Under a ceiling-mounted robot track, a tray carries the energy chain that follows the carriage. It lies on a level beam with a lengthwise slot for M8 screws; take the slot's centre line as zero. The chain is 75 mm wide and centred 50 mm outward. Its lower run is 34 mm high, and its upper run reaches 120 mm above the beam. The tray starts where another tray ends, and the chain's bend travels up to 1,475 mm from there; the beam carries it from 50 mm on. A moving bracket passes 15 mm inward of the slot and crosses to the chain 120 mm above the beam; posts stand 125 mm outward. The chain weighs up to 30 N. Dry indoor air; 40 trays a year.

This is a long channel with light loads, so I laser-cut it from 1.9 mm sheet and fold it twice. Alloy 5052-H32 takes the 2 mm inside radius without cracking.

The two walls differ because the carriage's bracket reaches in from one side. The inner wall is 70 mm high: it guards the lower run and stays 50 mm below the bracket. The outer wall is 120 mm high, level with the top of the upper run, so the chain can't fall out on that side. The floor is 117 mm wide, from 12 mm inward of the slot to 105 mm outward, which clears the bracket by 3 mm and the posts by 20 mm.

Three 9 mm holes lie over the slot, one in the middle and one 80 mm from each end. At 12 mm from the wall's outside, a 14 mm button head stays clear of the bend and of the chain. The length is 1,475 mm, as far as the bend's centre travels.

CAD program (build123d, mm):

```python
"""Long tray, along y. x = 0 is the outside of its inner wall, so the slot's centre line lies at x = 12, and x points outward.
y = 0 is the middle of its length, and z = 0 is the beam's top."""

from collections import namedtuple
from build123d import *

CLEAR = {3: 3.4, 4: 4.5, 5: 5.5, 6: 6.6, 8: 9, 10: 11}
SHEET, BEND_R = 1.9, 2
Tray = namedtuple("Tray", "length width inner outer")
LONG_TRAY, SHORT_TRAY = (Tray(length, width=117, inner=70, outer=120) for length in (1475, 885))  # under the ceiling; they meet behind the middle post
TRAY_SCREW_X = 12
DOWN = (Align.CENTER, Align.CENTER, Align.MAX)
Y = Vector(0, 1, 0)
Z = Vector(0, 0, 1)
Bore = namedtuple("Bore", "at along d depth kind sink")  # kind: "drill", "flat" (counterbore), "tap" or "fit"


def seat(origin, z=Z, x=None):
    """The place at origin whose z points out of the work."""
    return Plane(origin, x_dir=x, z_dir=z).location


def holes(p, places, d, depth, kind="drill", sink=0):
    """Holes down from each place. They are noted on the builder, and finished() passes them on with the part."""
    with Locations(*places):
        Cylinder(d / 2, depth, align=DOWN, mode=Mode.SUBTRACT)
        if sink:
            Cone(d / 2, sink / 2, (sink - d) / 2, align=DOWN, mode=Mode.SUBTRACT)
    p.bores = getattr(p, "bores", []) + [Bore(place.position, -Plane(place).z_dir, d, depth, kind, sink) for place in places]


def outline(points, plane=Plane.XY):
    """A sketch through corners (u, v) or (u, v, radius)."""
    with BuildSketch() as s:
        flat = [q[:2] for q in points]
        clockwise = sum(a[0] * b[1] - a[1] * b[0] for a, b in zip(flat, flat[1:] + flat[:1])) < 0
        Polygon(*(flat[::-1] if clockwise else flat), align=None)
        for u, v, r in (q for q in points if len(q) == 3):
            fillet(s.vertices().sort_by_distance((u, v, 0))[0], r)
    return plane * s.sketch


def finished(p, **notes):
    part = p.part
    part.bores, part.profile = getattr(p, "bores", []), getattr(p, "profile", None)
    vars(part).update(notes)
    return part


LONG_TRAY_SCREWS, SHORT_TRAY_SCREWS = ([seat((TRAY_SCREW_X, k * (t.length / 2 - 80), SHEET), Z, Y) for k in (-1, 0, 1)] for t in (LONG_TRAY, SHORT_TRAY))
t = LONG_TRAY
screws = LONG_TRAY_SCREWS
m = 8

r, s = BEND_R, SHEET
with BuildPart() as p:
    section = [(0, t.inner), (0, 0, r + s), (t.width, 0, r + s), (t.width, t.outer), (t.width - s, t.outer), (t.width - s, s, r), (s, s, r), (s, t.inner)]
    extrude(outline(section, Plane.XZ), t.length / 2, both=True)
    holes(p, screws, CLEAR[m], s)

result = finished(p)
```
